A wire bonder of 516 kg stands on four levelling feet. This member runs along one side at the bottom of its cabinet frame and ties posts, cross tubes and feet together.

Sizes in mm, from the posts' rear face, the side wall's inner face and the seat of the foot nuts:
- Two posts, 120 x 60, stand on it at 0 to 120 and 706 to 826, with their lower ends 40 up.
- Four cross tubes, 60 wide and 40 high, meet its inner side 60 in, centred at 30, 322, 592 and 796.
- Two threaded bosses for the M16 feet, 24.8 in diameter and 40 long, sit at 16 and 775, 37 in.
- On an uneven floor two diagonal feet may carry everything, 2.5 kN each.
- The cross tubes bring up to 60 kg of electrics, shared between both sides.
- Clean room, 20 to 25 °C.
- 120 a year, half for each side of the cabinet.

Posts, cross tubes and bosses all have to be joined to this member, so I saw it from S235 box tube, weld it into the frame and paint it with the frame. The tube is 60 x 40 with a 5 mm wall, 826 long, which matches the posts' width and the cross tubes' height.

Both feet lie under the posts, so most of the 2.5 kN goes straight up into a post instead of bending the free span. That span, 586 between the posts, carries mainly the electrics: 60 x 9.81 / 2 = 294 N. Even if all of it acted in the middle, 294 x 586 / 4 = 43 N m on a section modulus of 9.2 cm³ gives 5 MPa.

The two 25 mm holes go through both walls. Each boss is then held at two levels, which resists a foot that tilts, and has 0.2 of play to slip in before welding. Because the holes go right through, the same piece turned over fits the other side.

The part in FreeCAD (millimetres):

```python
"""Sill, in the machine's coordinates: the posts' rear face lies at x = 8, the side wall's inner face at y = -282, and the seat of the foot nuts at z = 86."""

import FreeCAD as App
import Part
from FreeCAD import Vector

UNDERSIDE = 86
TUBE_WALL = 5
SILL = App.BoundBox(8, -282, UNDERSIDE, 834, -222, 126)
FEET = [(24, -245), (783, -245)]
BOSS_HOLE = 25


def block(x, y, z, dx, dy, dz, radius):
    """A block, with its edges along x rounded."""
    box = Part.makeBox(dx, dy, dz, Vector(x, y, z))
    return box.makeFillet(radius, [e for e in box.Edges if e.BoundBox.XLength > dx / 2])


def tube(span):
    outside = block(span.XMin, span.YMin, span.ZMin,
                    span.XLength, span.YLength, span.ZLength, 2 * TUBE_WALL)
    room = block(span.XMin, span.YMin + TUBE_WALL, span.ZMin + TUBE_WALL,
                 span.XLength, span.YLength - 2 * TUBE_WALL, span.ZLength - 2 * TUBE_WALL, TUBE_WALL)
    return outside.cut(room)


part = tube(SILL)
for x, y in FEET:
    part = part.cut(Part.makeCylinder(BOSS_HOLE / 2, SILL.ZLength, Vector(x, y, SILL.ZMin)))

result = part
Part.show(result)
```
